- Carries a soft tyre at one end of a toy robot's drive axle; two wheels share each axle.
- 400,000 a year, for a cheap toy.
- Datum, in mm: the wheel's inner end, 0.3 outside the gear case's flank; distances run outward along the axle.
- The axle is steel, 2.0 in diameter, knurled where the wheel sits, and ends at 4.0.
- The shoe's opening ends at 4.6.
- The tyre is 22 across outside and 17.4 inside before fitting, and lies from 0.4 to 4.0. Round the middle of its bore is a groove, 0.5 deep and 1.1 wide at its floor.
- Torque: up to 0.08 N m, when a child jams one wheel; both ways. The tyre must not creep off sideways.
- Dry indoor floors, and falls from 0.8 m.

At 400,000 a year, the wheel has to be a plain two-plate moulding with no second operation. ABS is stiff enough and grips a knurled axle.

The rim is 18 mm across, so the 17.4 mm tyre is stretched by 0.6 mm and holds by its own tension. A rib round the middle, 0.5 mm high and 1 mm wide, sits in the tyre's groove and stops it from creeping to either side. The mould parts along that rib, and the gate is there too, so both marks vanish under the tyre.

A solid disc would sink and cool slowly. Instead a 1.3 mm web joins a 1.3 mm rim to a hub 4.6 mm across. The recess faces outward.

The bore is 1.97 mm for the 2 mm axle, with a lead-in at each end, and the hub grips over more than 3 mm of its 4 mm length. The hub starts 0.4 mm before web and rim, so if the axle drifts, only this small ring touches the case and the tyre stays clear.

CAD program (CadQuery, mm):

```python
"""Wheel."""

import cadquery as cq

KNURL_PRESS = 1.97
RIM_D = 18
WHEEL_X = (9.3, 13.3)
RIM_RIB = (0.5, 1)


def revolved(profile):
    """A round piece from its outline (radius, z)."""
    return cq.Workplane("XZ").polyline(profile).close().revolve(360, (0, 0), (0, 1))


def bore(z0, z1, d):
    """A shaft's hole, with a lead-in at each end."""
    return revolved([(0, z0), (d / 2 + 0.15, z0), (d / 2, z0 + 0.3), (d / 2, z1 - 0.3), (d / 2 + 0.15, z1), (0, z1)])


WHEEL_W = WHEEL_X[1] - WHEEL_X[0]
TREAD, WHEEL_WEB = (0.4, WHEEL_W), 1.3
TREAD_MIDDLE = sum(TREAD) / 2


def rim_rib(r, play=0.0):
    """The outline of the rib round a rim, or of its groove in the tyre."""
    height, half = RIM_RIB[0], RIM_RIB[1] / 2 + play
    return [(r, TREAD_MIDDLE - half - 0.2), (r + height, TREAD_MIDDLE - half), (r + height, TREAD_MIDDLE + half), (r, TREAD_MIDDLE + half + 0.2)]


def make_wheel():
    """Hub, web and rim, with a rib that keeps the tyre from creeping off either way."""
    r, (back, w) = RIM_D / 2, TREAD
    wheel = revolved([(0, 0), (2.3, 0), (2.3, back), (r, back), *rim_rib(r), (r, w - 0.3), (r - 0.3, w), (r - 1.3, w), (r - 1.35, back + WHEEL_WEB), (2.35, back + WHEEL_WEB), (2.3, w), (0, w)])
    return wheel.cut(bore(0, w, KNURL_PRESS))


result = make_wheel()
```
